A 20 mm stainless tube has to be sealed in a socket at 200 bar, metal to metal, by a ring that a nut squeezes forward. Please design the ring.

All distances are in mm from the socket's face. Inside, the seat narrows from 23.6 diameter at the face to 20.2, at 20° a side. Outside, a hard gripping ring pushes from behind. Its nose tip is 20.75 in diameter, tapers at 25° a side to a 22 shank, and stands 4.3 from the face when the nut is finger-tight. Its flange begins 6.3 out. Your ring must also steer that nose down into the tube. The nut's pocket around both is 24.75 in diameter.

Before tightening, the ring lies loose and the tube is pushed through it, so it mustn't tip. Tightening moves it 0.5 to 0.7 forward, under an estimated 60 kN at most. The sample touches it: water, ethanol, steam. Quantity is 2,000 a year.

Since the sample touches this ring, I make it of 316, turned from round bar. Nose, cone, bore and recess are cut in one hold so that they share an axis.

The cone is 15° a side against the seat's 20°, so the nose touches first and closes onto the tube. The nose has 0.6 mm of wall around a 20.15 bore. At 8.5 long, the ring starts with its nose 3.1 inside the socket, which leaves 1.58 of seat ahead for a travel of 0.7.

The back has a recess 1.6 deep at 30° a side, 5° wider than the gripping nose. It touches that nose at the tip and wedges it inward. Its mouth is 22.0, the same as the shank. The heel stands 0.9 clear of the flange, so the nose has room to move in. The pull-up may use 0.9 to 1.1, so the flange may touch the heel at the end; that is to be tested.

The rim is 24.3, which leaves 0.225 a side in the pocket: enough to keep the ring straight while loose, and little enough for the pocket to back it when it swells.

The part in CadQuery (millimetres):

```python
"""Small front ferrule. Z runs from its heel at 0 to its nose; the socket's face is at z = 5.41 when the nut is finger-tight."""

from math import radians, tan
import cadquery as cq

tube = 20  # the socket takes 20 mm metric tube
rim, land = 24.3, 0.6  # the rim swells until the pocket backs it, and the nose has cone ahead of it for the whole pull-up
front_len, recess, recess_angle = 8.5, 1.6, 30  # front ferrule; its slim recess wedges the hard back nose into the tube
FERRULE_ANGLE = 15  # a side
FERRULE_PLAY = 0.15  # bore over the tube, as turned


def run(d0, d1, angle):
    """Length of a cone between two diameters; the angle is taken from the axis."""
    return (d1 - d0) / 2 / tan(radians(angle))


bore = tube + FERRULE_PLAY  # of both ferrules, as turned
nose = bore + 2 * land

outside = [(nose, front_len), (rim, front_len - run(nose, rim, FERRULE_ANGLE)), (rim, 0)]
inside = [(bore, front_len), (bore, recess), (bore + 2 * recess * tan(radians(recess_angle)), 0)]

result = (
    cq.Workplane("XZ")
    .polyline([(d / 2, z) for d, z in outside + inside[::-1]])
    .close()
    .revolve(360, (0, 0, 0), (0, 1, 0))
)
```
